Twice in each turn of about 150 s, this piece pushes a steering brush down by 10 mm under a pool cleaner, the two times for unequal spells. It turns on a 6 mm stainless shaft, under water. Measure along the shaft from its inner thrust face, which runs against the end of another gear's pinion on the same shaft; that end has gate marks 4.6 mm from the axis. A 10-tooth pinion (module 1.25, 20°, shift +0.35, 26.25 mm to the front) drives it, covers -0.5 to 5.4 mm and must be reduced by 3.2 to 1. The brush's fin lies at 17.4 to 20.8 mm; its top is 23 mm below the shaft at rest, with a 30° ramp rising from the front to a crest under the shaft. A fixed tower fills 5.9 to 15.3 mm, from 11 mm in front of the shaft forward, and rises past it. A post stands at 22.5 mm. The fin pushes back with 19 N, and turning takes up to 0.8 N·m. 30,000 a year.

Wheel and legs must turn together on either side of the tower, so I mould them as one acetal piece joined by a 19 mm hub. The hub clears the tower by 1.5 mm. Two slides close round it to form the gap, and it is cored out so that its walls stay thin.

For 3.2 to 1 the wheel has 32 teeth. At 20 mm pitch radius, 0.8 N·m is 40 N, and the teeth are 4.5 to 4.8 mm wide to carry it.

The legs reach 33 mm, which is the fin's 23 mm plus the 10 mm stroke. They are 3 mm thick at the hub and widen at their tips to pads of 4.2 mm, so that the whole width of the fin is covered. The tips span 27° and 7°, and that makes the two spells unequal. Their corners are rounded by 1.2 mm to ride up the ramp. The piece ends at 22.2 mm, 0.3 mm short of the post.

CAD program (CadQuery, mm):

```python
"""Cam. The last wheel, and two unequal legs along y whose pads press the lift brush down."""

import math
import cadquery as cq

DRAFT = 0.75
SLOPE = math.tan(math.radians(DRAFT))
BORE_D = 6.2
BORE_LAND = 5
DRUM_X = 46
DRUM_L = 12
MODULE = 1.25
WHEEL_TEETH = 32
SHIFT = 0.35
BACKLASH = 0.2
WHEEL_W, PINION_W, HUB_L, HUB_D, END_PLAY = 4, 5.9, 1, 9.6, 0.1
NOSE_D, NOSE_L = 7.8, 0.6  # each wheel's thrust face runs inside the gate marks on the pinion behind it
CAM_WHEEL = (0.4, 5.2)  # the faces of the last wheel, which bears most
GEAR_PITCH = HUB_L + WHEEL_W + PINION_W + END_PLAY
GEAR_X = [DRUM_X + DRUM_L + PINION_W + END_PLAY + (k - 1) * GEAR_PITCH / 2 for k in range(4)]
CAM_X, CAM_HUB_D, CAM_REACH, LEG_X, LEG_T, PAD_W, CAM_END = GEAR_X[3], 19, 33, 91.6, 3, 4.6, 97.2
LEG_DWELLS, LEG_CORNER_R = (27, 7), 1.2  # degrees across the tips of the large and the small leg


def drafted(rise):
    return abs(rise) * SLOPE


def polar(r, degrees):
    return r * math.cos(math.radians(degrees)), r * math.sin(math.radians(degrees))


def profile(points, plane="XZ", offset=0):
    """A closed outline; a point with four numbers is an arc through the first two to the last two."""
    outline = cq.Workplane(plane).workplane(offset=offset).moveTo(*points[0])
    for p in points[1:]:
        if len(p) == 4:
            outline = outline.threePointArc(p[:2], p[2:])
        else:
            outline = outline.lineTo(*p)
    return outline.close()


def turned(points):
    """A profile of radii and heights, revolved about z."""
    return profile(points).revolve(360, (0, 0, 0), (0, 1, 0))


def peg(d, z0, z1, taper=1):
    """A round boss or hole that is d across at z0 and narrows toward z1 by the draft."""
    return turned([(0, z0), (d / 2, z0), (d / 2 - taper * drafted(z1 - z0), z1), (0, z1)])


def bore(start, land, end):
    """A running bore that is true from start to land, and opens by the least draft from there to its end."""
    return turned([(0, start), (BORE_D / 2, start), (BORE_D / 2, land), (BORE_D / 2 + 0.75 * drafted(end - land), end), (0, end)])


def gear_outline(z, teeth, shift, addendum):
    """Involute teeth of 20 degrees with fully rounded roots, one of them on +x."""
    pitch, angle = MODULE * teeth / 2, math.radians(20)
    base, tip, root = pitch * math.cos(angle), pitch + MODULE * (addendum + shift), pitch - MODULE * (1.25 - shift)
    involute = lambda a: math.tan(a) - a
    thick = MODULE * (math.pi / 2 + 2 * shift * math.tan(angle)) - BACKLASH / 2
    half = lambda r: math.degrees(thick / (2 * pitch) + involute(angle) - involute(math.acos(min(base / r, 1))))
    foot = max(base, root)
    flank, step = foot + 0.4 * (tip - foot), 360 / teeth
    points = [polar(foot, -half(foot))]
    for k in range(teeth):
        at = k * step
        points += [(*polar(flank, at - half(flank)), *polar(tip, at - half(tip))), polar(tip, at + half(tip)),
                   (*polar(flank, at + half(flank)), *polar(foot, at + half(foot))), (*polar(root, at + step / 2), *polar(foot, at + step - half(foot)))]
    return profile(points, "XY", z)


def wheel(back, face):
    """The large wheel with its recessed web and the thrust hub behind it."""
    return (
        gear_outline(back, WHEEL_TEETH, -SHIFT, 1)
        .extrude(face - back)
        .cut(peg(MODULE * (WHEEL_TEETH - 7), back, HUB_L + 1.5))
        .union(peg(HUB_D, NOSE_L, HUB_L + 1.5, taper=-1))
        .union(peg(NOSE_D, 0, NOSE_L, taper=-1))
    )


def cam_leg(middle, dwell, end):
    """A leg with rounded corners at its end, and the pad that stands on its tip."""
    tip = lambda way: polar(CAM_REACH, middle + way * dwell / 2)
    root = lambda way: polar(CAM_HUB_D / 2 - 1, middle + way * 90)
    inside = cq.Workplane("XY").workplane(offset=legs + LEG_T).circle(CAM_REACH - 3).extrude(PAD_W)
    return (
        profile([root(-1), tip(-1), (*tip(0), *tip(1)), root(1)], "XY", legs)
        .extrude(PAD_W)
        .edges("|Z")
        .edges(end)
        .fillet(LEG_CORNER_R)
        .cut(inside)
    )


def cam_throat(reach):
    """The gap between the cam's wheel and its legs, which widens outward by the draft."""
    lean = drafted(reach)
    return profile([(0, face), (reach, face - lean), (reach, legs + lean), (0, legs), (-reach, legs + lean), (-reach, face - lean)], "YZ")


face, legs = CAM_WHEEL[1], LEG_X - CAM_X
cam = wheel(*CAM_WHEEL)
for middle, dwell, end in zip((90, -90), LEG_DWELLS, (">Y", "<Y")):
    cam = cam.union(cam_leg(middle, dwell, end))
cam = cam.cut(cam_throat(CAM_REACH + 1).extrude(CAM_REACH, both=True))

hub = cq.Workplane("XY").workplane(offset=face - 1).circle(CAM_HUB_D / 2).extrude(legs + LEG_T - face + 1)
cam = cam.union(hub).union(peg(HUB_D + 1, legs + LEG_T, CAM_END - CAM_X))
cam = cam.faces(">Z").edges().chamfer(0.8)

core = turned([(HUB_D / 2 + 0.1, HUB_L), (CAM_HUB_D / 2 - 2, HUB_L), (CAM_HUB_D / 2 - 2.2, legs), (HUB_D / 2 + 0.3, legs)])
result = cam.cut(core).cut(bore(0, BORE_LAND, CAM_END - CAM_X))
```
